The upper arm of a palletizing robot is a tube, and this piece joins its lower end to the shoulder joint. Datum is the joint's face and axis; angles run counter-clockwise from x, seen from the tube.

- Joint: recess Ø160, 3.5 mm deep; ten M8 threads on Ø178, the first at 18°; a Ø6 pin on the same circle, at 81°.
- Tube: Ø162 outside, bored Ø156 for 47 mm. Its end stands 30 mm above the face. The joint between tube and this piece is permanent.
- Far end of the tube: ten M6 screws on Ø134, the first at 18°, with Ø10 heads must be driven from the shoulder side, straight through this piece.
- Leads: three, 15.1 mm across together, pass the centre. A clamp under the piece needs two M3 points 35 mm apart.
- A plastic cover slides down over the piece and leaves Ø205 up to 12.4 mm above the face. There a 45° ledge narrows it to Ø203.4 and rests on the piece's edge. It is held at two points on the rim, 7 mm above the face, at -108° and -36°.

The peak load is 1,500 N·m in bending. The arm must come off the joint without disturbing the tube. 300 a year, painted white, indoors.

The load is bending, and the M8 screws must be reachable with the tube in place. So the flange stands outside the tube. It is Ø204 × 14 mm, and the ten screw heads lie beside the Ø162 neck, where a key reaches them along the tube.

A 45 mm spigot, Ø155.8, enters the tube with 0.1 mm a side for epoxy, over 43.5 mm between the chamfers. Glue shear is 1.5 × 10⁶ / (π × 78² × 43.5), about 1.8 MPa. Two Ø5 cross pins clock it and back it up. The spigot's wall is 4.9 mm and sees about 18 MPa.

A 3 mm pilot, 0.05 mm a side under the recess, centres the flange on the joint, and a pin hole sets its angle.

The 6 mm floor has a Ø24 hole for the leads, two M3 threads for their clamp, and ten Ø11 holes on Ø134 through which the far screws and their driver pass. The cover rests on the rim's 1 mm chamfer, and two M3 threads in the rim hold it.

Everything but the holes is round, so it is turned from 6061-T6 and then drilled.

The part in CadQuery (millimetres):

```python
"""Foot flange."""

import cadquery as cq

SPIGOT_PLAY = 0.05
LEAD = 0.5
TUBE_BOND = 0.1
PILOT = 3
GRIP_FLOOR = 6
TUBE_R = 12
MOUTH_R = 80
COUPLING_R = 89
MEDIUM_COUPLING_R = 67
COUPLING_COUNT = 10
UPPER_R = 81
LAP = 45
UPPER_SOCKET = 78
UPPER_SEAT = UPPER_SOCKET - TUBE_BOND
FOOT_BORE, DRIVER_HOLE = 73, 11
TUBE_PIN = (5, 12)
UPPER_PINS = (-108, -36)
FOOT_R = 102
FOOT_T = 14
FOOT_NECK = 30
COLLAR_SCREWS = (-108, -36)

AXIS = (0, 0, 0), (0, 0, 1)


def blind_hole(d, depth, core, core_depth):
    """The metal that a tapped or reamed hole takes away, from z = 0 down."""
    return (
        cq.Workplane("XZ")
        .polyline([(0, 0), (d / 2, 0), (d / 2, -depth), (core / 2, -depth),
                   (core / 2, -core_depth), (0, -core_depth - 0.3 * core)])
        .close()
        .revolve(360, (0, 0), (0, 1))
    )


# Its floor carries a cable grip.
floor = GRIP_FLOOR - PILOT
top = FOOT_NECK + LAP
spigot_r = MOUTH_R - SPIGOT_PLAY
section = [
    (TUBE_R, -PILOT + LEAD), (TUBE_R + LEAD, -PILOT),
    (spigot_r - LEAD, -PILOT), (spigot_r, -PILOT + LEAD), (spigot_r, 0),
    (FOOT_R - LEAD, 0), (FOOT_R, LEAD),
    (FOOT_R, FOOT_T - 1), (FOOT_R - 1, FOOT_T),
    (UPPER_R, FOOT_T), (UPPER_R, FOOT_NECK), (UPPER_SEAT, FOOT_NECK),
    (UPPER_SEAT, top - 1), (UPPER_SEAT - 1, top),
    (FOOT_BORE + LEAD, top), (FOOT_BORE, top - LEAD), (FOOT_BORE, floor),
    (TUBE_R + LEAD, floor), (TUBE_R, floor - LEAD),
]
flange = cq.Workplane("XZ").polyline(section).close().revolve(360, (0, 0), (0, 1))

# A long 5 mm hexagon bit reaches the screws at the tube's far end through the ring of holes in the floor, straight up the tube.
step = 360 / COUPLING_COUNT
flange = (
    flange.copyWorkplane(cq.Workplane("XY", origin=(0, 0, top)))
    .polarArray(COUPLING_R, step / 2, 360, COUPLING_COUNT)
    .hole(9)
    .polarArray(MEDIUM_COUPLING_R, step / 2, 360, COUPLING_COUNT)
    .hole(DRIVER_HOLE)
    .pushPoints([(TUBE_R + 5.5, 0), (-TUBE_R - 5.5, 0)])
    .hole(3)
)

# The dowel's seat
dowel = (
    blind_hole(6, 8, 5.8, 9)
    .rotate((0, 0, 0), (1, 0, 0), 180)
    .translate((COUPLING_R, 0, 0))
    .rotate(*AXIS, 2.25 * step)
)
flange = flange.cut(dowel)

collar_tap = (
    blind_hole(3, 9, 2.5, 10)
    .rotate((0, 0, 0), (0, 1, 0), 90)
    .translate((FOOT_R, 0, FOOT_T / 2))
)
for angle in COLLAR_SCREWS:
    flange = flange.cut(collar_tap.rotate(*AXIS, angle))

pin_hole = (
    cq.Workplane("YZ", origin=(FOOT_BORE - 2, 0, FOOT_NECK + LAP / 2))
    .circle(TUBE_PIN[0] / 2)
    .extrude(10)
)
for angle in UPPER_PINS:
    flange = flange.cut(pin_hole.rotate(*AXIS, angle))

result = flange
```
